A small motor drives the crank of a laboratory shaker through a V-belt. This is the pulley on the motor's shaft. Heights are from the belt's middle plane, positive towards the motor.

- Belt: Y section, 5.3 mm wide at its pitch line. Pitch diameter here 28 mm, running to a 100 mm pulley.
- Shaft: 4.98 mm, with a flat 2 mm from its axis. It ends at −4.5 mm; the flat reaches up to +10 mm.
- Torque up to 45 N mm, speed up to 3,200 rpm, continuous duty.
- The pulley must neither slip nor creep along the shaft, and must come off for service.
- The motor's mounting plate lies at +11 mm. Three screw heads, 5.6 mm wide on a 25 mm circle, hang down from it to +8.6 mm.
- The machine's floor lies at −8 mm.
- 5 to 40 °C, inside a cover.
- Quantity: 3,000 a year.

Everything on this pulley is round about one axis except a single screw hole, so it is turned from aluminium bar. The load allows a light metal: 45 N mm at a 14 mm radius is a belt pull of 3.2 N.

The groove has a 32° angle, because a V-belt bent round so small a pulley bulges on its inner side and its flanks close up. The rim is 31.2 mm across and 9 mm wide, with its underside level with the shaft's end.

A 14 mm hub rises to +10 mm, 1 mm short of the motor plate. At 7 mm radius it passes inside the plate's screw heads, which begin at 12.5 − 2.8 = 9.7 mm. An M3 set screw at +7.2 mm bears on the shaft's flat, so the pulley cannot turn on the shaft. The hub gives it (14 − 5) / 2 = 4.5 mm of thread, and at that height a key reaches it over the rim. The 5 mm bore is reamed.

The part in OpenSCAD (millimetres):

```openscad
// Motor pulley. z = 0 is the belt's plane

$fn = 96;

BELT_W = 5.3;
GROOVE_OUT = 1.6;
GROOVE_IN = 4.7;
PULLEY_D = 28;
GROOVE_ANGLE = 32;
PULLEY_W = 9;
PULLEY_HUB_D = 14;
PULLEY_HUB = 10;
PULLEY_SCREW = 7.2;
MOTOR_SHAFT = 5;
eps = 0.01;

function lean(height, angle) = height * tan(angle);

// The belt's or groove's section about the pitch diameter d, as (r, z).
function vee(d, out, inward) =
    let (
        wide = BELT_W / 2 + lean(out, GROOVE_ANGLE / 2),
        narrow = BELT_W / 2 - lean(inward, GROOVE_ANGLE / 2)
    )
    [[d / 2 - inward, -narrow], [d / 2 + out, -wide], [d / 2 + out, wide], [d / 2 - inward, narrow]];

module pulley() {
    difference() {
        union() {
            cylinder(r = PULLEY_D / 2 + GROOVE_OUT, h = PULLEY_W, center = true);
            cylinder(d = PULLEY_HUB_D, h = PULLEY_HUB);
        }
        rotate_extrude()
            polygon(vee(PULLEY_D, GROOVE_OUT + 1, GROOVE_IN));
        translate([0, 0, -PULLEY_W / 2 - eps])
            cylinder(d = MOTOR_SHAFT, h = PULLEY_W / 2 + PULLEY_HUB + 2 * eps);
        translate([0, 0, PULLEY_SCREW])
            rotate([90, 0, 90])
                cylinder(r = 1.5, h = PULLEY_HUB_D);
    }
}

pulley();
```
